- Holds an upright air cylinder that lifts one end of a bar, on the inner face of a welded frame rail.
- Datum: the rail's upright face, and the plane on which the cylinder and its shim stand.
- Cylinder: 80 x 80 mm, axis 55 mm from the face, four M8 threads in its base on a 56.5 mm square. Screw heads with washers take 6 mm below. When lowered, its top plate reaches to 7 mm from the face, with its underside 91 mm above the seat plane, or 89.8 mm on the thinnest shim.
- The frame moves in welding. The cylinder must be able to shift 1.5 mm any way to line up with its bar.
- Load: the cylinder's thrust, 1.87 kN downward.
- Rail: mild-steel tube, 100 mm high, its underside 6.5 to 8.4 mm below the seat plane.
- A cabinet is slid in 19 mm below the seat plane; heads included, nothing may reach it.
- 320 a year.

A rolled 100 x 100 x 10 mm angle already has the two faces this needs, one for the rail and one for the cylinder. Sawing 120 mm lengths, two milling cuts and drilling four holes is all the work. A folded plate would need gussets for the same stiffness. The S235 angle is welded to the rail and painted with the frame.

The 11 mm holes give an M8 screw 1.5 mm of play all round. The cylinder finds its place under the bar and is then tightened on washers.

The thrust acts 45 mm from the root of the flat leg: 1870 x 45 = 84 N m. Over 120 x 10 mm that is 42 MPa. The leg and the screw heads together reach 16 mm below the seat, which leaves 3 mm for the cabinet to pass.

The rolled angle has a root radius of 12 mm. The cylinder's edge, 15 mm from the rail's face, would ride more than 2 mm up on it, and 3.5 mm when shifted toward the rail. So the root is milled down to the seat plane from 12 mm off the rail's face outward, which leaves the shifted cylinder 1.5 mm.

At its full 100 mm the upright leg would end 90 mm above the seat, and may be rolled 2 mm longer. The cylinder's top plate comes down over it to 91 mm, or 89.8 mm on the thinnest shim, and would strike it. So the upright leg is milled down to 90 mm over all. It ends 80 mm above the seat, at least 9.8 mm under the plate.

The part in FreeCAD (millimetres):

```python
"""Cylinder bracket. The rail's face is y = 0; z = 0 is the flat leg's underside, so the seat plane lies on z = 10."""

import FreeCAD as App
import Part
from FreeCAD import Vector

RAM_HOLES = 56.5
RAM_INSET = 55
RAM_ANGLE = 100
RAM_ANGLE_T = 10
RAM_ANGLE_L = 120
RAM_ANGLE_H = 90  # the upright leg over all, milled down from 100 to end well under the cylinder's top plate
ROOT_R, ROOT_END = 12, 12  # the rolled root's radius, and how far off the rail's face it is left; from there outward it is milled down to the seat plane
RAM_BRACKET_HOLE = 11  # 1.5 of play round an M8 screw, so that each cylinder can line up with its bar, whatever the frame drew in welding
UP = Vector(0, 0, 1)
SIDES = (-1, 1)


def corners(a, b):
    return [(s * a / 2, t * b / 2) for s in SIDES for t in SIDES]


def root(y):
    return t + ROOT_R - (ROOT_R**2 - (t + ROOT_R - y) ** 2) ** 0.5  # the rolled root's height


t = RAM_ANGLE_T
x0 = -RAM_ANGLE_L / 2
arc = Part.Arc(*(Vector(x0, y, root(y)) for y in (t, (t + ROOT_END) / 2, ROOT_END)))
points = [(ROOT_END, root(ROOT_END)), (ROOT_END, t), (RAM_ANGLE, t), (RAM_ANGLE, 0), (0, 0), (0, RAM_ANGLE_H), (t, RAM_ANGLE_H), (t, root(t))]
lines = Part.makePolygon([Vector(x0, y, z) for y, z in points])
profile = Part.Face(Part.Wire([arc.toShape(), *lines.Edges]))
bar = profile.extrude(Vector(RAM_ANGLE_L, 0, 0))

holes = [
    Part.makeCylinder(RAM_BRACKET_HOLE / 2, RAM_ANGLE_T + 2, Vector(x, RAM_INSET + y, -1), UP)
    for x, y in corners(RAM_HOLES, RAM_HOLES)
]

result = bar.cut(holes)
Part.show(result)
```
